- Job: fills the gaps on a lifting screw's 15 mm journal, so that gear, bearing and shaft nut clamp into one stack. Each screw needs one above the bearing and one below.
- Datum: the bearing's two end faces, 15.9 mm apart. Its inner ring is 25.6 mm across.
- Above: a gear's hub face lies 7.1 mm over the bearing. The housing's rim and a circlip of 30 mm inside diameter stand round this gap.
- Below: the housing has a 5 mm ledge bored 30 mm, then opens to 39 mm. The nut, 28 mm across, has to be reached there by a socket.
- Load: up to 3.4 kN along the screw, besides the nut's clamping.
- Turns with the screw; indoor air.
- 2,400 a year.

The gap above the bearing fixes one length, 7.1 mm. Below, any length over 5 mm brings the nut out of the narrow ledge to where a socket can grip it, so 7.1 mm works there too and puts the nut 2.1 mm clear. One part then serves both places, and nobody can mix up two nearly equal rings among 2,400.

It is turned from free-cutting bar, bored and parted off, then zinc plated. The 22 mm outside diameter bears only on the inner ring and passes the 30 mm circlip and ledge with 4 mm all round. The 15.2 mm bore slips over the journal.

Inside the chamfers, and less the gear's keyway, about 154 mm² of face remains. At 3.4 kN that is 22 N/mm² before clamping, so plain steel is ample.

The part in CadQuery (millimetres):

```python
"""Gear spacer."""

import cadquery as cq

GEAR_Z = 67
JOURNAL = 15
THRUST_W = 15.9
THRUST_Z = 44
GEAR_SPACER_L = GEAR_Z - THRUST_Z - THRUST_W

# one each side of the thrust bearing
spacer = (
    cq.Workplane("XY")
    .circle(22 / 2)
    .circle((JOURNAL + 0.2) / 2)
    .extrude(GEAR_SPACER_L)
    .edges("%CIRCLE")
    .chamfer(0.3)
)

result = spacer
```
